In each pole of a 690 V, 630 A switch this part leads the current from the supply terminal to the fixed contact, where two hinged blades grip it from both sides. From the M10 terminal axis and the pad's rear face, the case offers a channel 32.5 mm wide and 7.5 mm deep that ends 31 mm inboard, and the nut brings a spigot of 13.8 mm through the pad; a 5.5 mm screw with a 10.4 mm head enters the case 25.5 mm inboard, and a lug 5.3 mm wide on the nut's holder stands between 12.7 and 14.7 mm outboard; the contact must stand forward between 40.5 and 48.5 mm inboard and end 29.5 mm forward, carrying an arcing tip 22.6 x 8 mm, while the blades rest about 22 mm apart, must each be spread by 0.5 mm, and press within its last 14 mm. It sees 50 N m at the bolt, 20 kA for 1 s, a 50 kA peak and 10,000 closings in panels up to 70 °C; make 80,000 a year.

630 A asks for plenty of copper, and a gripping contact asks for two smooth, parallel flanks. The part is blanked from 8 mm copper bar and bent once. Its tongue is 23 mm wide, which spreads the blades by the required 0.5 mm each and gives 630 / (23 x 8) = 3.4 A/mm². A sheared edge would be too rough for the blades to slide on, so the flanks are milled and then silver plated.

The pad is 32 mm wide. Its straight flanks are 32 mm long in the channel and take 50 / 0.032 = 1.6 kN when the bolt is tightened. A 6.6 mm hole takes the screw that holds the conductor down.

The tongue turns forward through 90 degrees with a 10 mm inside radius, more than its thickness, so the copper doesn't crack. Over the last 1.5 mm it narrows from 23 to 22 mm. This ramp lifts the blades from the narrower arcing tip onto the copper.

The part in CadQuery (millimetres):

```python
"""Line conductor. Its tongue stands forward, far from its screw; two chamfers lift the blades off the arcing tip.

y = 0 is the middle of the switch, 87.5 mm inboard of the M10 axis; z = 0 is the pad's rear face, and z runs forward.
Only PAD_Z and RISER_TOP count from a plane 77 mm in front of that face.
"""

import math
import cadquery as cq

HEIGHT = 205
PAD_W, PAD_T, PAD_Z = 32, 8, -77
BOLT_Y, PAD_TIP_W, PAD_CORNER, PAD_NOTCH = 87.5, 15, 12.5, (6.5, 2.5)
PAD_HOLE = 14
STRAP_SCREW_Y, STRAP_HOLE = 62, 6.6
TONGUE_W, TONGUE_R, TONGUE_ROOT, BEND_R = 23, 4, 56.5, 10
RISER_Y, RISER_TOP, RISER_LEAD = 43, -47.5, 1.5  # the line conductor's contact end
WIPE = 0.5


def round_corners(body, x, y, r):
    """Round the upright edges at (x, y) and (-x, y)."""
    return (
        body.edges("|Z")
        .filter(lambda e: math.hypot(abs(e.Center().x) - x, e.Center().y - y) < 0.01)
        .fillet(r)
    )


def strap(end_y):
    """A block with the conductor's outline as seen from the front: the terminal pad, and the tongue whose milled flanks the blades pinch."""
    top, tongue, (notch_w, notch_h) = HEIGHT / 2, TONGUE_W / 2, PAD_NOTCH
    half = [
        (tongue, end_y),
        (tongue, TONGUE_ROOT),
        (PAD_W / 2, TONGUE_ROOT),
        (PAD_W / 2, top - PAD_CORNER),
        (PAD_TIP_W / 2, top),
        (notch_w / 2, top),
        (notch_w / 2, top - notch_h),
    ]
    body = (
        cq.Workplane("XY")
        .polyline(half + [(-x, y) for x, y in reversed(half)])
        .close()
        .extrude(-PAD_Z)
    )
    body = round_corners(body, tongue, TONGUE_ROOT, TONGUE_R)
    body = round_corners(body, PAD_W / 2, top - PAD_CORNER, 4)
    body = round_corners(body, PAD_TIP_W / 2, top, 1)
    body = round_corners(body, notch_w / 2, top, 0.5)
    body = round_corners(body, notch_w / 2, top - notch_h, 0.5)
    bolt = cq.Workplane("XY").center(0, BOLT_Y).circle(PAD_HOLE / 2).extrude(-PAD_Z)
    screw = cq.Workplane("XY").center(0, STRAP_SCREW_Y).circle(STRAP_HOLE / 2).extrude(-PAD_Z)
    return body.cut(bolt).cut(screw)


def bent_strap(corner_y, end_z):
    """A conductor, pad up, whose tongue turns forward at corner_y and runs to end_z."""
    front, back = corner_y - PAD_T / 2, corner_y + PAD_T / 2
    bend_y, bend_z = back + BEND_R, PAD_T + BEND_R
    return (
        cq.Workplane("YZ")
        .moveTo(HEIGHT, 0)
        .lineTo(bend_y, 0)
        .tangentArcPoint((front, bend_z), relative=False)
        .lineTo(front, end_z)
        .lineTo(back, end_z)
        .lineTo(back, bend_z)
        .tangentArcPoint((bend_y, PAD_T), relative=False)
        .lineTo(HEIGHT, PAD_T)
        .close()
        .extrude(PAD_W, both=True)
        .intersect(strap(0))
    )


top = RISER_TOP - PAD_Z
conductor = bent_strap(RISER_Y, top)
for side in (-1, 1):
    lead = (
        cq.Workplane("XZ")
        .polyline([
            (side * TONGUE_W / 2, top - RISER_LEAD),
            (side * TONGUE_W / 2, top),
            (side * (TONGUE_W / 2 - WIPE), top),
        ])
        .close()
        .extrude(-HEIGHT)
    )
    conductor = conductor.cut(lead)

result = conductor
```
